Needed 40,000 times a year, this is the moving half of a hinge under a plastic bait hopper that tips 90 degrees in wet conditions. Measured from the axis of its 4 mm pin, the hopper's floor is 8.5 mm away and is held by M3 screws 13 and 24.5 mm ahead, 9 mm either side, with 3 mm locating pegs, 1.5 mm long, 24.5 mm ahead and 19 mm either side. The fixed half is 44 mm wide over its ears and sits inside this one; a spring leg bears 16.7 mm ahead with 50 N, and the pin, knurled to 4.25 mm under its head, must turn with this half.

The leaf is a plate with two ears, so it is stamped and bent from 1.5 mm 304 stainless strip, which stands the wet without plating.

The ears are 44.6 mm apart inside, 0.3 mm clear of the fixed half on each side. Their holes are 4.15 mm: the plain pin passes freely, while its 4.25 mm knurl bites in one ear and makes the pin turn with the hopper.

Screws come down through the hopper, so the leaf has to be the nut. In 1.5 mm sheet an M3 thread has only three turns. Collars drawn 1.2 mm towards the pin raise that to 2.7 mm, or five turns, and leave the hopper's side flat.

One peg gets a 3.1 mm hole and the other a slot 0.6 mm longer, so moulding tolerance can't jam them. The wing runs 30 mm ahead of the pin, past the second row of screws, and is cut back beside the ears so that they bend cleanly.

CAD program (CadQuery, mm):

```python
"""Hopper leaf, drawn upside down: z = 0 is the face against the hopper's floor, and z rises towards the pin, whose axis lies along y at x = 0, z = 8.5. Ahead is -x."""

from math import hypot
import cadquery as cq

SIDES = (-1, 1)  # either side of the leaf's middle
THREAD_D = 3
LEAF_T = 1.5
LEAF_BEND_R = 1.5
EAR_R = 5
EAR_HOLE = 4.15
LEAF_WING = -8
LEAF_PEG_HOLE = 3.1
MOVING_LEAF = dict(rise=8.5, ears=22.3, front=-30, wing=24, rows=(-24.5, -13), screws=9, pegs=(-24.5, 19), collar=1.2)  # its collars are tapped M3


def leaf_corners(leaf):
    """Half the flat part of a hinge leaf, from the relief beside its ear to its front: x, y and corner radius."""
    neck = leaf["ears"] - LEAF_BEND_R - LEAF_T
    return [(-EAR_R, neck, 1), (LEAF_WING, neck, 1.8), (LEAF_WING, leaf["wing"], 2), (leaf["front"], leaf["wing"], 2)]


def leaf_screws(leaf):
    return [(x, k * leaf["screws"]) for x in leaf["rows"] for k in SIDES]


def channel(half_width, z, r):
    return (
        cq.Workplane("XY", origin=(0, 0, z))
        .box(2 * EAR_R, 2 * half_width, 40, centered=(True, True, False))
        .edges("|X and <Z")
        .fillet(r)
    )


PEG_SLOT = 0.6  # one peg stands in a hole, the other in a slot so much longer
leaf = MOVING_LEAF

outer, root = leaf["ears"] + LEAF_T, leaf["ears"] - LEAF_BEND_R
ear_profile = (
    cq.Workplane("XZ")
    .slot2D(2 * (leaf["rise"] + EAR_R), 2 * EAR_R, 90)
    .moveTo(0, leaf["rise"])
    .circle(EAR_HOLE / 2)
    .extrude(outer + 1, both=True)
)
ears = (
    channel(outer, 0, LEAF_BEND_R + LEAF_T)
    .cut(channel(leaf["ears"], LEAF_T, LEAF_BEND_R))
    .intersect(ear_profile)
)

front = leaf_corners(leaf)
half = [(EAR_R, root), (-EAR_R, root), *[(x, y) for x, y, r in front]]
base = cq.Workplane("XY").polyline(half + [(x, -y) for x, y in half[::-1]]).close().extrude(LEAF_T)
for x, y, r in front:
    base = (
        base.edges("|Z")
        .filter(lambda e: hypot(e.Center().x - x, abs(e.Center().y) - y) < 0.01)
        .fillet(r)
    )
x, y = leaf["pegs"]
base = base.moveTo(x, -y).circle(LEAF_PEG_HOLE / 2).cutBlind(LEAF_T)
base = base.moveTo(x, y).slot2D(PEG_SLOT + LEAF_PEG_HOLE, LEAF_PEG_HOLE, 90).cutBlind(LEAF_T)

screws = leaf_screws(leaf)
collars = (
    cq.Workplane("XY")
    .pushPoints(screws)
    .circle((THREAD_D + LEAF_T) / 2)
    .extrude(LEAF_T + leaf["collar"])
)
result = (
    base.union(ears)
    .union(collars)
    .pushPoints(screws)
    .circle(THREAD_D / 2)
    .cutBlind(2 * LEAF_T)
)
```
